Behind a crawler's two drive units, a crossmember joins them to a central spine. Datum: x from the middle, y rearward from the units' rear faces, z from the steel.

- Left unit: tilts 15° each way on an 8 mm shoulder screw, shoulder 10 long, at x = -70, z = 90. An M6 screw at x = -110 clamps it, and the travel needs end stops.
- Right unit: spans x = 19 to 161 and pitches 4° each way about an axis along x at y = 21, z = 62. It hangs on a 12 mm shoulder screw with an M10 thread, whose carrier starts, with its bush, at x = 62.
- The right unit pushes with up to 343 N along y, at x = 79.
- Spine, 12 wide, meets the front face at x = 0 with M5 at z = 88.5 and 101.5.
- Two stays meet the rear face at x = ±56 with M5 at z = 79 and 101.
- Keep below the units' rear boxes, whose undersides are at z = 123 when level. The right unit tilts 15° each way too, on its carrier. Full tilt brings a box's inner edge down to z = 109, and on the right 4° of pitch besides brings it to 108.3. A jack screw stands at x = -134, 15 across.
- Wet, outdoors. 60 a year.

The two sides do different jobs: the left clamps, the right lets its unit rock. One plate of 6061, milled and anodised, does both.

It is 12 thick on the left. A counterbore 2.2 deep leaves 9.8 under the 10 mm shoulder, so the pivot turns with 0.2 play. An arc slot of 40 mm radius takes the clamp, and its ends stop the tilt.

On the right the front face stands back by 4.5. At 4° the unit's rear face moves about 46 x sin 4° = 3.2 mm at the yoke's top, so it stays clear. That leaves 7.5 mm of plate. With no help from the stays, the push bends it at x = 8 with 343 x 71 = 24 N m. Over a section 26 high that is 100 MPa, with some twist besides; 6061-T6 yields at about 275 MPa.

A boss 36 long and 20 square holds the rocking screw. Its shoulder is seated 16 deep, so bending does not fall on the thread.

The top, at z = 108, passes under the right unit's box with only 0.3 to spare when tilt and pitch are both at their stops. That is too little for 60 a year: 0.1 mm at the tilt's stop, 40 mm from the pivot, moves the box's edge, 55 mm from it, by 0.14. So the top must come down by 1 mm right of x = 8, which leaves 1.3. The section there is then 25 high, and the push gives 104 MPa. Try both stops on the first one built.

The part in build123d (millimetres):

```python
"""Rear yoke. The drive units are called pods here; their rear faces, the brief's y = 0, lie at y = 236."""

import math
from typing import NamedTuple
from build123d import *

X, Y, Z = (1, 0, 0), (0, 1, 0), (0, 0, 1)
FRONT = (0, -1, 0)
CUT = Mode.SUBTRACT
RISING, SINKING = (Align.CENTER, Align.CENTER, Align.MIN), (Align.CENTER, Align.CENTER, Align.MAX)
PITCH = {2: 0.4, 2.5: 0.45, 3: 0.5, 4: 0.7, 5: 0.8, 6: 1, 8: 1.25, 10: 1.5}  # ISO 261, coarse
CLEARANCE = {2: 2.4, 2.5: 2.9, 3: 3.4, 4: 4.5, 5: 5.5, 6: 6.6}  # ISO 273, medium
COUNTERBORE = {2: 4.4, 2.5: 5, 3: 6.2, 4: 7.6, 5: 9.5, 6: 11}
CAP = "ISO4762"
SUNK = "ISO10642"
LEAD_IN = 0.5
PIVOT_SCREW = (8, 10, 6, 11, 13)
ROCKER_SCREW = (12, 50, 10, 16, 18)


def facing(way, *points):
    """Places whose z points that way."""
    return [Location(Plane(origin=p, x_dir=Y if abs(way[0]) > 0.9 else X, z_dir=way)) for p in points]


def both(*sizes):
    return [sign * size for size in sizes for sign in (-1, 1)]


class Screws(NamedTuple):
    """A set of like screws. The places lie on the joint face, with z toward the heads; grip is the length above that face.
    Those that are locked go in with medium thread lock, which also seals their holes."""

    standard: str
    d: float
    length: float
    grip: float
    places: list
    locked: bool = False

    def heads(self):
        return [p * Pos(0, 0, self.grip) for p in self.places]

    def only(self, *which):
        return self._replace(places=[self.places[k] for k in which])

    def at(self, *frames):
        return self._replace(places=[frame * p for frame in frames for p in self.places])


POD_X, POD_Y = 90, 107  # where the pods stand
POD_L = 129
POD_TOP = 175
HINGE_X, HINGE_Z, TILT = 20, 90, 15  # pivot and clamp lie either side of the pod's middle
YOKE_T, YOKE_TOP, YOKE_BOTTOM, END_PLAY = 12, 108, 72, 0.2
PIVOT_X, CLAMP_X, PIVOT_D, PIVOT_L = POD_X - HINGE_X, POD_X + HINGE_X, *PIVOT_SCREW[:2]
REAR_YOKE_Y = POD_Y + POD_L + END_PLAY / 2
YOKE_END = CLAMP_X + 11
RELIEF = 4.5
RELIEF_X = 8
YOKE_BOSS = 20
YOKE_BOSS_X = (26, 62)
ROCKER_SEAT = 16
ROCKER_AT = (257, YOKE_BOTTOM - YOKE_BOSS / 2)
SPINE_BOTTOM = 82
STAY_X = 56
STAY_Y = REAR_YOKE_Y + YOKE_T
SPINE_SCREWS = [Screws(CAP, 5, 16, 6.5, facing(way, *[(0, y, z) for z in (88.5, 101.5)])) for way, y in ((FRONT, POD_Y), (Y, REAR_YOKE_Y))]
STAY_SCREWS = Screws(CAP, 5, 12, 3, facing(FRONT, *[(x, STAY_Y, z) for x in both(STAY_X) for z in (79, 101)]))


def rectangle(across, up, radius=0):
    with BuildSketch() as sketch:
        with Locations((sum(across) / 2, sum(up) / 2)):
            Rectangle(abs(across[1] - across[0]), abs(up[1] - up[0]))
        if radius:
            fillet(sketch.vertices(), radius)
    return sketch.sketch


def outline(*corners):
    """A polygon; a third number rounds that corner."""
    points = [c[:2] for c in corners]
    clockwise = sum((b[0] - a[0]) * (b[1] + a[1]) for a, b in zip(points, points[1:] + points[:1])) > 0
    with BuildSketch() as sketch:
        Polygon(*(points[::-1] if clockwise else points), align=None)
        for corner in corners:
            if len(corner) == 3:
                fillet(sketch.vertices().sort_by_distance((*corner[:2], 0))[0], corner[2])
    return sketch.sketch


def discs(d, *centres):
    with BuildSketch() as sketch:
        with Locations(*[tuple(c)[:2] for c in centres]):
            Circle(d / 2)
    return sketch.sketch


def slot(d, start, end):
    with BuildSketch() as sketch:
        SlotCenterPoint((Vector(start) + Vector(end)) / 2, end, d)
    return sketch.sketch


def arc_slot(width, centre, radius, angles, pin=None):
    """Between two angles round a centre; a thinner pin meets its ends at those angles."""
    play = math.degrees((width - (pin or width)) / 2 / radius)
    with BuildSketch() as sketch:
        with BuildLine(mode=Mode.PRIVATE) as arc:
            CenterArc(centre, radius, min(angles) + play, max(angles) - min(angles) - 2 * play)
        SlotArc(arc.edge(), width)
    return sketch.sketch


def prism(sketch, axis, span, mode=Mode.ADD):
    """Extrudes between two coordinates: along X from a sketch in (y, z), along Y from (x, z), along Z from (x, y)."""
    low, high = sorted(span)
    plane = {X: Plane.YZ.offset(low), Y: Plane.XZ.offset(-low), Z: Plane.XY.offset(low)}[axis]
    extrude(plane * sketch, high - low, dir=axis, mode=mode)


def drill(places, d, depth, lead_in=0):
    with Locations(*places):
        Cylinder(d / 2, depth, align=SINKING, mode=CUT)
        if lead_in:
            Cone(d / 2, d / 2 + lead_in, lead_in, align=SINKING, mode=CUT)


def thread(places, d, depth, blind=True):
    """A tapped hole; a blind one is drilled two pitches further."""
    drill(places, d, depth)
    if blind:
        drill(places, d - PITCH[d], depth + 2 * PITCH[d])


def clear(screws, sink=0):
    """Clearance holes; countersunk, or counterbored for sink above the heads' seats."""
    seats = screws.heads()
    drill(seats, CLEARANCE[screws.d], screws.grip)
    with Locations(*seats):
        if screws.standard == SUNK:
            Cone(CLEARANCE[screws.d] / 2, 1.12 * screws.d, 1.12 * screws.d - CLEARANCE[screws.d] / 2, align=SINKING, mode=CUT)
        elif sink:
            Cylinder(COUNTERBORE[screws.d] / 2, sink, align=RISING, mode=CUT)


def tilt_arc(side):
    """Its ends stop the pod's tilt."""
    return arc_slot(CLEARANCE[6], (side * PIVOT_X, HINGE_Z), 2 * HINGE_X, [90 - 90 * side + a for a in both(TILT)], 6)


def left_hinge(way, span):
    """Pivot and clamp of the left pod in a yoke; span runs from the outer face to the pod."""
    place = facing(way, (-PIVOT_X, span[0], HINGE_Z))
    drill(place, PIVOT_D, YOKE_T)
    drill(place, 14, YOKE_T - PIVOT_L + END_PLAY)
    prism(tilt_arc(-1) + slot(17, (-19, 95), (-42, 95)), Y, span, CUT)


def yoke_left():
    """The corners of a yoke's left half, from the top round."""
    return [(-YOKE_END, YOKE_TOP, 8), (-YOKE_END, YOKE_BOTTOM, 8), (-50, YOKE_BOTTOM, 20), (-30, SPINE_BOTTOM, 20)]


(left, right), face, under = YOKE_BOSS_X, REAR_YOKE_Y + RELIEF, YOKE_BOTTOM - YOKE_BOSS
seat = facing(X, (right, *ROCKER_AT))
with BuildPart() as yoke:
    prism(outline(*yoke_left(), (RELIEF_X, SPINE_BOTTOM, 10), (left, YOKE_BOTTOM, 6.2), (left, ROCKER_AT[1]), (right, ROCKER_AT[1]), (right, YOKE_TOP, 3)), Y, (REAR_YOKE_Y, STAY_Y))
    prism(rectangle((RELIEF_X, right), (0, POD_TOP)), Y, (REAR_YOKE_Y, face), CUT)
    prism(rectangle(YOKE_BOSS_X, (under, YOKE_BOTTOM)), Y, [ROCKER_AT[0] + y for y in both(YOKE_BOSS / 2)])
    prism(discs(20, (-POD_X - 1, HINGE_Z)), Y, (REAR_YOKE_Y, STAY_Y), CUT)
    left_hinge(Y, (STAY_Y, REAR_YOKE_Y))
    drill(seat, ROCKER_SCREW[0], ROCKER_SEAT, LEAD_IN)  # H7
    thread(seat, ROCKER_SCREW[2], right - left, False)
    clear(SPINE_SCREWS[1], YOKE_T)
    clear(STAY_SCREWS, YOKE_T)

result = yoke.part
```
